- Snaps a toy monster's jaw from a turning shaft in the gearbox below, about 1.5 times a second.
- Datum: x right from the toy's middle, y rearward, z above the floor.
- Drive: a Ø6 disc, centred 1.3 off a shaft at y −2.4, z 122.8; it fills x 10.7 to 12.8, with a wider flange beyond.
- Side room: gearbox wall at x 10.5, a keeper at x 12.9.
- Guides: 4.2 wide at y 6, from z 131 to 136 and 147 to 152.
- Jaw: pivot at y 0, z 189.5. Its tail, x 13.2 to 16, is pushed down at y 6 to shut the mouth; open, its top slopes up 16° rearward from the pivot.
- The head sinks 11 mm between shows and must leave the link freely.
- Pull: 2.5 N; 32 N at the motor's running torque if a child grips head and jaw together.
- 100,000 yearly.

The jaw shuts when its tail goes down, so the link only ever pulls. A flat strip of 4 × 2 mm is enough, since it cannot buckle.

At the foot it widens into a yoke. The opening is 6.1 mm high, close on the Ø6 disc, and 9 mm long, so that the disc's sideways swing of 2.6 mm is lost and only the 2.6 mm up and down remains.

At the top a Ø2.4 stud, 3 mm long, reaches over the tail. At its highest it stands 0.35 mm clear of the open tail. It merely rests on top, so the head can sink away from it with no coupling.

If head and jaw are gripped together, 32 N acts about 1.75 mm along the stud: 56 N·mm, or 41 MPa. The strip sees more, because the disc goes down in front of its shaft and at mid-stroke pulls 9.7 mm to the strip's side: 310 N·mm, or 58 MPa, and 62 MPa with the pull itself, just above the yoke. Acetal yields at about 65 MPa, so it should just bear that briefly, but not the pull of a motor near stall; the yoke's 1.8 mm rims are to be tested. Nor is there anything to spare for a notch: a sharp inner corner between strip and yoke, on the side in tension, would raise the stress there about threefold. Its 1 mm round holds that to about 1.4 times, and ends 1.1 mm below the guides at the top of the stroke. That is still some 87 MPa at the corner's skin, which yields a little in such a grip, so the corner is to be tested with the rims. The whole piece is one plain moulding, gated on the yoke's lower edge, clear of the gearbox wall.

The part in build123d (millimetres):

```python
"""Mouth link, from the brief's datum: X here is its y (rearward), Y its z (up) and Z its x (right)."""

from math import atan2, cos, degrees, dist, radians, sin, tan
from build123d import *

DRAFT = 1.0
PLAY = 0.2  # running play of moulded pieces
JAW_Z = 189.5
JAW_OPEN = 16
JAW_SIZE = (16, 25, 15)
MODULE = 0.5
PINION_TEETH = 10
WHEEL_TEETH = 40
FRAME_IN = 8.7
FRAME_T = 1.8


def onward(point, length, angle):
    return point[0] + length * cos(radians(angle)), point[1] + length * sin(radians(angle))


STAGE = MODULE * (PINION_TEETH + WHEEL_TEETH) / 2
CRANK_AT = (-10, 106)
SHIFT_AT = onward(CRANK_AT, STAGE, 108)
MOUTH_AT = onward(SHIFT_AT, STAGE, 23)
ECCENTRIC_D = 6
ECCENTRIC_THROW = 1.3
LINK_Y = 6
LINK_W = 4
LINK_T = 2


def poly(points, r=0):
    with BuildSketch() as sketch:
        with BuildLine():
            Polyline(*points, close=True)
        make_face()
        if r:
            fillet(sketch.vertices(), r)
    return sketch.sketch


def rect(x0, x1, y0, y1, r=0):
    return poly([(x0, y0), (x1, y0), (x1, y1), (x0, y1)], r)


def pad(x, y, width, height, r=0):
    return rect(x - width / 2, x + width / 2, y - height / 2, y + height / 2, r)


def circle(x, y, d):
    with BuildSketch() as sketch:
        with Locations((x, y)):
            Circle(d / 2)
    return sketch.sketch


def slot(a, b, width):
    with BuildSketch() as sketch:
        with Locations(((a[0] + b[0]) / 2, (a[1] + b[1]) / 2)):
            SlotCenterToCenter(dist(a, b), width, rotation=degrees(atan2(b[1] - a[1], b[0] - a[0])))
    return sketch.sketch


def post(outline, z0, z1, taper=DRAFT, edge=0):
    """The outline, true at z0, drawn in by the taper toward z1, where its edge may be rounded."""
    way = 1 if z1 > z0 else -1
    with BuildPart() as body:
        extrude(Pos(Z=z0) * outline, abs(z1 - z0), dir=(0, 0, way))
        if taper:
            draft([f for f in body.faces() if f.bounding_box().size.Z > 0.01], Plane((0, 0, z0), z_dir=(0, 0, way)), taper)
        if edge:
            fillet(body.edges().group_by(Axis.Z)[-1 if way > 0 else 0], edge)
    return body.part


FRAME_OUT = FRAME_IN + FRAME_T
OUTSIDE_X = FRAME_OUT + 0.3  # the link begins 0.1 nearer the gearbox wall
STUD_D, STUD_GAP = 2.4, 0.35  # the stud rises clear of the open jaw's tail
STUD_Z = JAW_Z + LINK_Y * tan(radians(JAW_OPEN)) + STUD_D / 2 / cos(radians(JAW_OPEN)) + STUD_GAP

y, z = MOUTH_AT[0], MOUTH_AT[1] + ECCENTRIC_THROW
half_y, half_z = ECCENTRIC_D / 2 + ECCENTRIC_THROW + PLAY, ECCENTRIC_D / 2 + 0.05
with BuildPart() as link:
    with BuildSketch(Plane.XY.offset(OUTSIDE_X - 0.1)) as outline:
        add(rect(y - half_y - 1.8, LINK_Y + LINK_W / 2, z - half_z - 1.8, z + half_z + 1.8, 1))
        add(slot((LINK_Y, z), (LINK_Y, STUD_Z), LINK_W))
        fillet(outline.vertices().sort_by_distance((LINK_Y - LINK_W / 2, z + half_z + 1.8))[0], 1)  # the inner corner between strip and yoke, in tension
        add(pad(y, z, 2 * half_y, 2 * half_z, 2.6), mode=Mode.SUBTRACT)
    extrude(amount=LINK_T)
    add(post(circle(LINK_Y, STUD_Z, STUD_D), OUTSIDE_X + LINK_T - 0.1, JAW_SIZE[0] - 0.3, 0, 0.3))

result = link.part
```
